- Cross-member at the outer end of a rocking axle: two casters hang under it, and two upright cheeks stand on it.
- Datum: middle of its underside; x across the vehicle, y along it.
- Casters at x ±300: top plates 135 x 110 mm, four M10 each on 105 x 80.
- Cheeks: 25.4 mm plates, inner faces at x ±145, y -60 to 50, joined for good.
- Load from a caster: up to 11.6 kN upward at x 300, or 9.7 kN at x 340 when it trails outward. Repeats at every trip.
- In towing, which is rare, a caster brings up to 16 kN, while a screw presses down on this part beside it, at x ±250, y 20, with a similar force.
- It swings in openings 232 mm long in the frame's webs; side walls at x ±418.
- The openings' upper edge ends the axle's tilt by meeting this part.
- 40 a year; indoors; edges are handled in assembly.

Each caster hangs outside its cheek, so the plate is a short cantilever. The worst case is the caster that trails outward: 9.7 kN at 340 − 170.4 = 169.6 mm from the cheek's outer face, or 1.65 kN m. A section of 120 x 25.4 mm then sees about 128 MPa. At half that thickness it would be over 500 MPa, beyond the yield of S355.

A plain thick plate beats a ribbed thin one here. Ribs would need room under the web's opening and would add weld ends just where the load cycles.

I have it plasma-cut from 25.4 mm S355, 760 x 120, with 10 mm corners. The length leaves 27.5 mm from the outer screws to the edge and stays 38 mm clear of the side walls. The width covers the casters' 110 mm plates. The eight 11 mm holes take M10 screws; they are drilled, as plasma cuts no true hole that is under half as wide as the plate is thick. The upper edges, which meet the web at full tilt, are broken by only 0.3 mm.

The part in OpenSCAD (millimetres):

```openscad
// Caster plate.

$fn = 96;

CASTER_PLATE_T = 25.4;
FREE_M10 = 11;
EDGE_BREAK = 0.3;  // on cut edges that a hand meets
CASTER_X = 300;
CASTER_HOLES = [for (x = [-52.5, 52.5], y = [-40, 40]) [x, y]];  // EN 12532 plate
CASTER_PLATE = [760, 120];
CORNER_R = 10;
eps = 0.01;

module rounded_plate(size, t, r, edge_break) {
    hull()
        for (x = [-1, 1], y = [-1, 1])
            translate([x * (size[0] / 2 - r), y * (size[1] / 2 - r), 0]) {
                cylinder(h = t, r = r - edge_break);
                translate([0, 0, edge_break])
                    cylinder(h = t - 2 * edge_break, r = r);
            }
}

module drill(points, d, depth) {
    for (p = points)
        translate([p[0], p[1], -eps])
            cylinder(h = depth + 2 * eps, d = d);
}

difference() {
    rounded_plate(CASTER_PLATE, CASTER_PLATE_T, CORNER_R, EDGE_BREAK);
    for (x = [-CASTER_X, CASTER_X])
        translate([x, 0, 0])
            drill(CASTER_HOLES, FREE_M10, CASTER_PLATE_T);
}
```
